Two rotor arms of a multicopter meet one boom here. For transport the piece leaves the boom with both arms. Datum: where the axes cross; x outward along the boom, z up.

- Boom: 30 × 40 mm, wall 2, corners cut by 8; mouth at x = −82. A 3 mm slit runs 57 mm along its top. Holes for M5 screws: both sides, x = −91 and −131, z = 3.
- Arms: ±45° to x, rolled 3°. Their 34 × 46 mm flanges seat 24 mm out, with M3 screws at ±13, ±19. The 25 × 38 mm tubes project 9 mm further in.
- Electrical plug: neck 14.7 × 28.7 mm, 10 mm long, entering at x = −142; M4 screws at x = −137, z = −5.
- Lid at z = 23: M3 at (−36, ±15.5) and (−78, 0). Wiring is done from above.
- Side ribs at x = −36: one M3 × 6 button screw in each, at z = 0.
- Each arm lifts 70 N at 350 mm.
- It must not fit upside down.

Full thrust bends the joint at the boom's mouth with 2 × 70 × (350 × cos 45° + 82) mm = 46 N m. I put a 60 mm spigot inside the boom and let four M5 screws draw the slit tube onto it. The spigot measures 25.7 × 35.7 mm round a 15 × 29 mm bore, and sees about 16 MPa at its root. Its sides are 5.3 mm thick, enough for threads.

A 2.4 mm key on top runs in the boom's slit, so the piece enters only the right way up. A 40 mm wide shoulder stops it at the mouth.

The body is a box open at the top, with 2 mm side walls (1.5 mm in a shallow recess) and a 2.5 mm floor. Leads from both arms pass through 16 × 28 mm windows and on through the spigot to the plug, which its bore holds. Pockets 9.5 mm deep locate the arm tubes.

It is milled from aluminium 6061-T6. The two arm faces are cut on an angle plate.

The model, in CadQuery:

```python
"""Junction. Carries two arms, and plugs into the boom by its keyed spigot."""

import math
import cadquery as cq

ARM_FORK = 45
ARM_CANT = 3                                    # each arm is rolled so that its thrust helps its rotor's torque to yaw the craft
BOND = 0.1
LEAD_IN = 0.5
TUBE_PLAY = 0.15
PITCH = {2: 0.4, 2.5: 0.45, 3: 0.5, 4: 0.7, 5: 0.8, 6: 1, 8: 1.25}
ARM_SECTION = (25, 38, 7, 4.5)
ARM_START = 15
ARM_FACE = 24
FLANGE_W = 34
FLANGE_H = 46
FLANGE_SCREWS = (13, 19)
BOOM_SECTION, BOOM_WALL, BOOM_X = (30, 40, 8, 5.5), 2, (-282, -82)
JUNCTION_W, JUNCTION_WALL, RIB_X, RIB_W, RIB_L = 34, 2, (-36, -78), 40, 8
JUNCTION_FLOOR = 2.5
JUNCTION_EDGE = 1.5
ARM_WINDOW_X = 4
SIDE_RECESS = (20, 24, 0.5)
SPIGOT_L, SPIGOT_BORE = 60, (15, 29, 6.5)
KEY_X = (-134, -92)
KEY_W = 2.4
JOINT_SCREW_X, JOINT_SCREW_Z = (-91, -131), 3   # two M5 a side draw the slit boom onto the spigot: they hold 68 N m, full thrust makes 46
LID_SCREWS = ((RIB_X[0], 15.5), (RIB_X[0], -15.5), (RIB_X[1], 0))
PLUG_SCREW_X, PLUG_SCREW_Z = BOOM_X[1] - SPIGOT_L + 5, -5


def four(a, b):
    return [(a, b), (-a, b), (-a, -b), (a, -b)]


def both_sides(half):
    return [*half, *((-x, *rest) for x, *rest in reversed(half))]


def drill(face, points, d, depth):
    """Cutters that go down into a face from its workplane."""
    return face.pushPoints(points).circle(d / 2).extrude(-depth)


def tap(face, points, d, depth):
    """Blind tapped holes: the core drill goes two pitches further."""
    return drill(face, points, d, depth).union(drill(face, points, d - PITCH[d], depth + 2 * PITCH[d]))


def cross_drill(points, d, width):
    """Cutters right across the part, at these x and z."""
    return cq.Workplane("XZ", origin=(0, width / 2, 0)).pushPoints(points).circle(d / 2).extrude(width)


def outline(points, radius=0):
    """A face inside these corners; a corner's third number is its own radius."""
    wire = cq.Wire.makePolygon([cq.Vector(p[0], p[1], 0) for p in points], close=True)
    for p in points:
        if r := p[2] if len(p) > 2 else radius:
            corner = cq.Vector(p[0], p[1], 0)
            wire = wire.fillet2D(r, [min(wire.Vertices(), key=lambda v: (v.Center() - corner).Length)])
    return cq.Sketch().face(wire)


def octagon(section, grow=0):
    w, h, cut, r = section[0] / 2 + grow, section[1] / 2 + grow, section[2] + grow * (2 - math.sqrt(2)), section[3] + grow
    return outline(both_sides([(w - cut, -h), (w, cut - h), (w, h - cut), (w - cut, h)]), r)


def rounded(w, h, r):
    return cq.Sketch().rect(w, h).vertices().fillet(r)


def arm_place(hand):
    """An arm's frame in its junction's."""
    return cq.Location((0, 0, 0), (0, 0, 1), hand * ARM_FORK) * cq.Location((0, 0, 0), (1, 0, 0), hand * ARM_CANT)


def spigot_bore(grow=0):
    return rounded(SPIGOT_BORE[0] + 2 * grow, SPIGOT_BORE[1] + 2 * grow, SPIGOT_BORE[2] + grow)


def on_arm(along, aside):
    c, s = math.cos(math.radians(ARM_FORK)), math.sin(math.radians(ARM_FORK))
    return along * c - aside * s, along * s + aside * c


def whole(points):
    return points + [(p[0], -p[1], *p[2:]) for p in reversed(points)]


top, half = FLANGE_H / 2, JUNCTION_W / 2
crook = half - FLANGE_W / 2 * math.sqrt(2)
side = [on_arm(ARM_FACE, -FLANGE_W / 2), on_arm(ARM_FACE, FLANGE_W / 2), (crook, half, 6.5)]
for x in RIB_X:
    side += [(x + RIB_L / 2 + 4, half, 6.5), (x + RIB_L / 2, RIB_W / 2), (x - RIB_L / 2, RIB_W / 2), (x - RIB_L / 2 - 4, half, 6.5)]
room = half - JUNCTION_WALL
hollow = [(11, 5), (1, room), (RIB_X[0] + 11, room), (RIB_X[0] + 4, 11.5), (RIB_X[0] - 4, 11.5), (RIB_X[0] - 11, room), (BOOM_X[1] + RIB_L, room)]

junction = (
    cq.Workplane("XY", origin=(0, 0, -top))
    .placeSketch(outline(whole(side[:-1])))
    .extrude(FLANGE_H)
    .edges("<Z")
    .chamfer(JUNCTION_EDGE)
)
spigot_end = cq.Workplane("YZ", origin=(BOOM_X[1] - SPIGOT_L, 0, 0))
spigot = (
    spigot_end.placeSketch(octagon(BOOM_SECTION, -BOOM_WALL - TUBE_PLAY))
    .extrude(SPIGOT_L)
    .edges("<X")
    .chamfer(2 * LEAD_IN)
)
junction = junction.union(spigot)

lid_face = cq.Workplane("XY", origin=(0, 0, top))
junction = junction.cut(lid_face.placeSketch(outline(whole(hollow), 6.5)).extrude(JUNCTION_FLOOR - FLANGE_H))

key = cq.Workplane("XY", origin=(KEY_X[0], 0, 0)).box(
    KEY_X[1] - KEY_X[0], KEY_W, BOOM_SECTION[1] / 2 - LEAD_IN, centered=(False, True, False)
)
junction = (
    junction.union(key)
    .cut(spigot_end.placeSketch(spigot_bore()).extrude(SPIGOT_L))
    .cut(cq.Workplane("YZ", origin=(BOOM_X[1], 0, 0)).placeSketch(spigot_bore(-0.3)).extrude(RIB_L))
)

for hand in (1, -1):
    recess = (
        cq.Workplane("XZ", origin=(sum(RIB_X) / 2, hand * half + SIDE_RECESS[2], 0))
        .placeSketch(rounded(*SIDE_RECESS[:2], 3.2))
        .extrude(2 * SIDE_RECESS[2])
    )
    junction = junction.cut(recess)

for hand in (1, -1):
    face = cq.Workplane(cq.Plane(arm_place(hand) * cq.Plane.named("YZ", (ARM_FACE, 0, 0)).location))
    junction = (
        junction.cut(face.placeSketch(octagon(ARM_SECTION, BOND)).extrude(ARM_START - 0.5 - ARM_FACE))
        .cut(face.placeSketch(rounded(16, 28, 4.5)).extrude(ARM_WINDOW_X - ARM_FACE))
        .cut(tap(face, four(*FLANGE_SCREWS), 3, 5.8))
    )

junction = (
    junction.cut(cross_drill([(x, JOINT_SCREW_Z) for x in JOINT_SCREW_X], 5, JUNCTION_W))
    .cut(cross_drill([(PLUG_SCREW_X, PLUG_SCREW_Z)], 4, JUNCTION_W))
    .cut(cross_drill([(RIB_X[0], 0)], 3, RIB_W))
    .cut(tap(lid_face, LID_SCREWS, 3, 5.5))
)

result = junction
```
